Control panel on top of a mower's sealed housing.
- Datum: axis of the height shaft on the lid's top; y rearward, z up.
- Lid: a 2 mm foam gasket 0.8 below the top, round x ±62, y −64 to 113, to be squeezed to 1.3. Screws from below at (±54, 19), (±54, 98), (±29, −46); two posts, their tops 7 up, at (±56, 209).
- Shaft: 18 diameter, sealed by a 2 mm O-ring. Its 12 wide arm, level with the lid's top, must stop at 80° each way.
- An 86 mm dial lies on top, 13 up.
- Circuit board, 90 × 50, 4 up, centred at y 79; four keys 19 apart at y 91, under a 90 × 58 rubber keypad with a 62 × 21 lamp window at y 66.
- Stop button, 82 × 50, at y 145, is held in from above.
- Fingers reach under a handle behind y 175, 100 wide.
- Sun, rain, hose. 20,000 a year.

Nearly everything the owner touches meets here, so one PC-ABS moulding, 2.5 mm thick, positions it all. A wall, 2.1 mm thick at its root and 1.8 at its edge, runs under the panel and ends 0.5 above the lid's top, while the screw bosses land on the lid itself. The gasket is thus squeezed to 1.3 however hard the screws are driven.

The shaft turns in a 7 mm long bearing with the O-ring's seat above it. Two ribbed posts at 26 mm radius catch the arm at 80°.

The keypad lies in a recess 0.6 deep. Under each key a 16 mm hole leaves the thin rubber free to flex, so a press stays light.

The stop button's opening has about 0.6 mm of play all round, and its edge holds the button's flange down. It lies outside the seal, so water there runs onto the lid and not inside. Behind it the console splits into two horns, which leave the 100 mm for a hand.

CAD program (CadQuery, mm):

```python
"""Console.

The origin lies 164 behind the height shaft's axis and 182 below the lid's top; y points rearward and z up.
"""

import math
import cadquery as cq


def tan(degrees):
    return math.tan(math.radians(degrees))


def polar(r, degrees, x=0, y=0):
    return x + r * math.cos(math.radians(degrees)), y + r * math.sin(math.radians(degrees))


def both(half):
    """A whole outline from its +x half, which runs from front to rear."""
    return [*half, *((-x, y, r) for x, y, r in half[::-1])]


def rect(w, length, r, x=0, y=0):
    return [(x + i * w / 2, y + j * length / 2, r) for i, j in ((1, -1), (1, 1), (-1, 1), (-1, -1))]


DRAFT = 1.0
SHUT_OFF = 3.5  # lean of the faces on which the halves of a mould shut
SHARP, CREASE = 50, 25  # degrees by which faces turn at a corner, and at a crease
WALL_FILLET, THIN_FILLET, RIB_FILLET = 1.5, 1.2, 0.8  # in inside corners: between walls of 3 and more, between thinner walls, and at ribs and bosses
SIDES = (-1, 1)  # right, left
PILOT = {2.9: 2.3, 3.5: 2.8, 4.2: 3.3}  # cored holes for thread-forming screws
CLEAR = {2.9: 3.2, 3.5: 3.9, 4.2: 4.6, 3: 3.4, 4: 4.5}
BOSS = {2.9: 6.0, 3.5: 7.0, 4.2: 8.5}
SPINDLE_Y = -164  # axis of the height shaft, which carries the knob
KNOB_TURN = 80  # each way
LID_Z = 182
GASKET_REBATE = 0.8
GASKET_FITTED = 1.3
PANEL_Y = -85
PANEL_Z = 186
PANEL_SCREWS = [(x, PANEL_Y + y) for x in (-40.5, 40.5) for y in (-20, 20)]
SLIDE_DRAFT = 0.55
CRANK_Z = 180
CRANK_T = 3
CRANK_W = 12
CRANK_D = 18
CRANK_STOP_R = 26
CONSOLE_WALL, CONSOLE_Z, PLATFORM_Z, CONSOLE_RIM_Z = 2.5, 191.5, 195, 196
CONSOLE = both([(55, -239, 34), (74, -170, 150), (77, -60, 300), (69, 58, 12)])
PLATFORM = both([(43, -211, 40), (54, -110, 150), (55, -45, 14)])
BROW_Z, BROW_RISE = 199.5, (-135, -75)  # the brow runs round the keypad, and rises between these y
HAND_W, HAND_Y = 100, 11.5  # the console is open behind the stop button, so that fingers reach under the handle
SEAL_WALL = both([(62.5, -228.5, 60), (62.5, -50.5, 8)])
CONSOLE_SCREWS = [(s * x, y) for s in SIDES for x, y in ((54, -66), (54, -145), polar(54.5, -58, 0, SPINDLE_Y))]
TAIL_SCREWS = [(s * 56, 45) for s in SIDES]
KEYPAD_W = 90
KEYPAD_L = 58
KEYPAD_Y = -86
KEYPAD_SUNK = 0.6
KEY_X = [19 * (k - 1.5) for k in range(4)]
KEY_Y = -73
KEY_HOLE_D = 16  # the console is open under each key and round it, where the thin rubber flexes
WINDOW_W = 62
WINDOW_L = 21
WINDOW_Y = -98
STOP_W = 82
STOP_L = 50
STOP_CORNER = 2.2
STOP_Y = -19
DIAL_SCREWS = [(0, s * 14.5) for s in SIDES]
BEARING_Z = CRANK_Z + CRANK_T + 2.5  # lower end of the knob's bearing in the console


def mitre(before, here, after):
    """Where a corner goes when both its sides move one unit to their right."""
    a, b = ((q - p).normalized().cross(cq.Vector(0, 0, 1)) for p, q in ((before, here), (here, after)))
    return (a + b) * (1 / (1 + a.dot(b)))


def outline(corners, z=0, grow=0):
    """A closed wire through corners (x, y, radius), anticlockwise, moved outward by grow."""
    points, arcs = [cq.Vector(x, y, z) for x, y, _ in corners], []
    for k, (p, (_, _, r)) in enumerate(zip(points, corners)):
        before, after = points[k - 1], points[(k + 1) % len(points)]
        a, b = (before - p).normalized(), (after - p).normalized()
        p, half = p + mitre(before, p, after) * grow, a.getAngle(b) / 2
        r = max(r + math.copysign(1, b.cross(a).z) * grow, 0.3) if r else 0
        reach = r / math.tan(half)
        arcs.append((p + a * reach, p + (a + b).normalized() * (r / math.sin(half) - r), p + b * reach, r))
    edges = []
    for (start, middle, end, r), following in zip(arcs, arcs[1:] + arcs[:1]):
        if r:
            edges.append(cq.Edge.makeThreePointArc(start, middle, end))
        edges.append(cq.Edge.makeLine(end, following[0]))
    return cq.Wire.assembleEdges(edges)


def stepped(corners, *levels):
    """A solid over one outline, through levels (z, grow)."""
    return cq.Workplane(obj=cq.Solid.makeLoft([outline(corners, z, grow) for z, grow in levels], True))


def prism(corners, root, tip, grow=0, draft=DRAFT):
    """A drafted solid: the outline holds at the height root, and narrows toward tip."""
    return stepped(corners, (root, grow), (tip, grow - abs(tip - root) * tan(draft)))


def peg(d, root, tip, x=0, y=0, draft=DRAFT):
    """A round boss, d across at its tip."""
    h = abs(tip - root)
    return cq.Workplane(obj=cq.Solid.makeCone(d / 2 + h * tan(draft), d / 2, h, cq.Vector(x, y, root), cq.Vector(0, 0, tip - root)))


def wall_on(corners, root, tip, outer, inner):
    """A drafted wall along an outline."""
    way = math.copysign(1, tip - root)
    return prism(corners, root, tip, outer).cut(prism(corners, tip + way, root - way, inner + abs(tip - root) * tan(DRAFT)))


def lathe(profile):
    """The solid that a profile of (r, z) sweeps about z."""
    return cq.Workplane("XZ").polyline(profile).close().revolve(360, (0, 0, 0), (0, 1, 0))


def pilot(size, mouth, floor, x=0, y=0):
    """The cored hole of a thread-forming screw, with its lead-in."""
    way, r = math.copysign(1, floor - mouth), PILOT[size] / 2
    return lathe([
        (0, mouth - way * 0.2),
        (r + 0.6, mouth - way * 0.2),
        (r, mouth + way * 0.4),
        (r - abs(floor - mouth) * tan(SLIDE_DRAFT), floor),
        (0, floor),
    ]).translate((x, y, 0))


def rib(a, b, root, tip, t=1.6):
    """A drafted rib from a to b in plan, t thick at its tip."""
    a, b = cq.Vector(*a), cq.Vector(*b)
    n = (b - a).normalized().cross(cq.Vector(0, 0, t / 2))
    return stepped([(p.x, p.y, 0) for p in (a + n, b + n, b - n, a - n)], (root, abs(tip - root) * tan(0.6)), (tip, 0))


def sharp_edges(part, z, hollow=True, least=SHARP):
    """The edges, level at z, at which two faces meet in a sharp inside corner, or else in an outside one."""
    found = []
    for edge in part.edges().vals():
        if edge.Length() < 0.001 or any(abs(edge.positionAt(t).z - z) > 0.01 for t in (0, 0.4, 1)):
            continue
        faces = edge.ancestors(part.val(), "Face").Faces()
        if len(faces) != 2:
            continue
        at = edge.positionAt(0.5)
        a, b = (face.normalAt(at).normalized() for face in faces)
        if math.degrees(a.getAngle(b)) > least:
            # beside an inside corner, this point lies in the material
            beside = at + (b - a) * 0.01
            if any(solid.isInside(beside) for solid in part.solids().vals()) == hollow:
                found.append(edge)
    return found


def distance(shape, point):
    return shape.distance(cq.Vertex.makeVertex(*point.toTuple()))


def cove(part, edges, reach, steps=30):
    """A hollow bead in the corner between a level roof and its walls; it is sunk a little into them, and runs out at both ends."""
    path, sections = cq.Wire.assembleEdges(edges), []
    walls = [
        face
        for edge in edges
        for face in edge.ancestors(part.val(), "Face").Faces()
        if face.normalAt(edge.positionAt(0.5)).normalized().z > -0.99
    ]
    a = cq.Vector(0, 0, -1)
    for k in range(steps + 1):
        at = path.positionAt(0.005 + 0.99 * k / steps)
        b = min(walls, key=lambda face: distance(face, at)).normalAt(at).normalized()
        middle, r = (a + b).normalized(), reach / math.tan(a.getAngle(b) / 2)
        depth = math.hypot(r, reach) - r
        low = at - middle * (depth * (0.2 if 0 < k < steps else 1.2))
        start, end = (low + middle * (r + depth) - n * r for n in (a, b))
        back = low - middle * 0.5
        sections.append(cq.Wire.assembleEdges([
            cq.Edge.makeThreePointArc(start, low + middle * depth, end),
            cq.Edge.makeLine(end, back),
            cq.Edge.makeLine(back, start),
        ]))
    return cq.Workplane(obj=cq.Solid.makeLoft(sections))


def tray_form(wall=0):
    """The console's floor, with its raised rim."""
    form = prism(CONSOLE, LID_Z + 2 - wall, CONSOLE_RIM_Z - wall, -wall, 2).cut(
        stepped(CONSOLE, (CONSOLE_Z - wall, -9 + wall / 2), (CONSOLE_RIM_Z + 1, -3.5 + 1.1 * wall))
    )
    if wall:
        form = form.newObject(sharp_edges(form, CONSOLE_RIM_Z - wall, False)).fillet(RIB_FILLET)
    return form


def platform_form(wall=0):
    (start, crest), top = BROW_RISE, PLATFORM_Z - wall
    platform = stepped(PLATFORM, (CONSOLE_Z - 1 - wall, 4 - wall / 2), (top, -0.5 - wall / 2), (BROW_Z - wall, -2 - 0.8 * wall))
    recess = stepped(rect(KEYPAD_W, KEYPAD_L + 120, 10, 0, KEYPAD_Y - 60), (top, 1.5 + wall / 2), (BROW_Z + 1 - wall, 7 + wall / 2))
    rise = (
        cq.Workplane("YZ", origin=(-70, 0, 0))
        .polyline([(-240, top), (start, top), (crest, BROW_Z - wall), (crest, BROW_Z + 5), (-240, BROW_Z + 5)])
        .close()
        .extrude(140)
    )
    return platform.cut(recess).cut(rise)


def console_form(wall=0):
    return tray_form(wall).union(platform_form(wall))


def hand_room():
    """The opening between the two horns of the console's tail."""
    return prism(rect(HAND_W, 80, 4, 0, HAND_Y + 40), CONSOLE_RIM_Z + 1, LID_Z + 1, 0.7, SHUT_OFF)


w, seat, roof, knob = CONSOLE_WALL, CONSOLE_Z - CONSOLE_WALL, PLATFORM_Z - CONSOLE_WALL, (0, SPINDLE_Y)
stop = both([
    (STOP_W / 2 - STOP_CORNER, STOP_Y - STOP_L / 2, 1),
    (STOP_W / 2, STOP_Y - STOP_L / 2 + STOP_CORNER, 1),
    (STOP_W / 2, STOP_Y + STOP_L / 2 - STOP_CORNER, 1),
    (STOP_W / 2 - STOP_CORNER, STOP_Y + STOP_L / 2, 1),
])
stop_angle = KNOB_TURN + math.degrees(math.asin((CRANK_W / 2 + 2) / CRANK_STOP_R))
stops = [polar(CRANK_STOP_R, s * stop_angle - 90, *knob) for s in SIDES]
dial_screws = [(x, SPINDLE_Y + y) for x, y in DIAL_SCREWS]

console = console_form().union(prism(stop, CONSOLE_Z - 1, BROW_Z - 1, 3.6, 5))
console = console.newObject(sharp_edges(console, CONSOLE_Z, True, CREASE)).fillet(THIN_FILLET)
console = console.cut(tray_form(w))

inside = console_form(w / 2).union(prism(SEAL_WALL, seat - 1, CRANK_Z, 0.5))
seal_wall = wall_on(SEAL_WALL, BROW_Z, LID_Z - GASKET_REBATE + GASKET_FITTED, 0, -2.4)
console = console.union(seal_wall.intersect(inside))
seal_roots = [e for e in sharp_edges(console, seat) if distance(seal_wall.val(), e.positionAt(0.5)) < 0.1]
console = console.newObject(seal_roots).fillet(RIB_FILLET)

console = console.cut(platform_form(w).cut(seal_wall))
console = console.union(cove(console, sharp_edges(console, roof, True, CREASE), WALL_FILLET))
console = console.union(prism(stop, seat, BROW_Z - 2, 2.8))

bosses = peg(CRANK_D + 6.5, roof + 1, BEARING_Z, *knob)
for x, y in CONSOLE_SCREWS:
    bosses = bosses.union(peg(BOSS[3.5], BROW_Z, LID_Z, x, y))
for x, y in PANEL_SCREWS + dial_screws:
    bosses = bosses.union(peg(BOSS[2.9], roof + 1, PANEL_Z, x, y))
for x, y in stops:
    bosses = bosses.union(peg(4, roof + 1, CRANK_Z + 0.5, x, y, 0.6))
    bosses = bosses.union(rib((x, y), (x, y + 20), roof + 1, CRANK_Z + 0.5, 2.2))
console = console.union(bosses.intersect(inside))
console = console.newObject(sharp_edges(console, roof)).fillet(RIB_FILLET)

for x, y in CONSOLE_SCREWS:
    console = console.cut(pilot(3.5, LID_Z, LID_Z + 7.6, x, y))
for x, y in PANEL_SCREWS:
    console = console.cut(pilot(2.9, PANEL_Z, PANEL_Z + 7, x, y))
for x, y in dial_screws:
    console = console.cut(pilot(2.9, PLATFORM_Z, PLATFORM_Z - 7.1, x, y))

# bearing of the knob, with the seat of its O-ring
r = CRANK_D / 2
bearing = lathe([
    (0, BEARING_Z),
    (r + 0.7, BEARING_Z),
    (r + 0.25, BEARING_Z + 0.5),
    (r + 0.15, roof),
    (r + 1.5, roof),
    (r + 1.5, PLATFORM_Z),
    (0, PLATFORM_Z),
])
console = console.cut(bearing.translate((0, SPINDLE_Y, 0)))

# keypad, window, stop button, room for a hand
key_holes = (
    cq.Workplane("XY", origin=(0, 0, roof - 1))
    .pushPoints([(x, KEY_Y) for x in KEY_X])
    .circle(KEY_HOLE_D / 2)
    .extrude(PLATFORM_Z - roof + 1)
)
tail_holes = (
    cq.Workplane("XY", origin=(0, 0, seat - 1))
    .pushPoints(TAIL_SCREWS)
    .circle(CLEAR[3.5] / 2)
    .extrude(CONSOLE_WALL + 2)
)
console = (
    console
    .cut(prism(rect(KEYPAD_W + 0.6, KEYPAD_L + 0.6, 10.3, 0, KEYPAD_Y), PLATFORM_Z + 0.1, PLATFORM_Z - KEYPAD_SUNK))
    .cut(key_holes)
    .cut(prism(rect(WINDOW_W - 5, WINDOW_L - 5, 2, 0, WINDOW_Y), PLATFORM_Z, roof - 1))
    .cut(prism(stop, seat - 1, BROW_Z + 1, 0.8))
    .cut(hand_room())
    .cut(tail_holes)
)

result = console
```
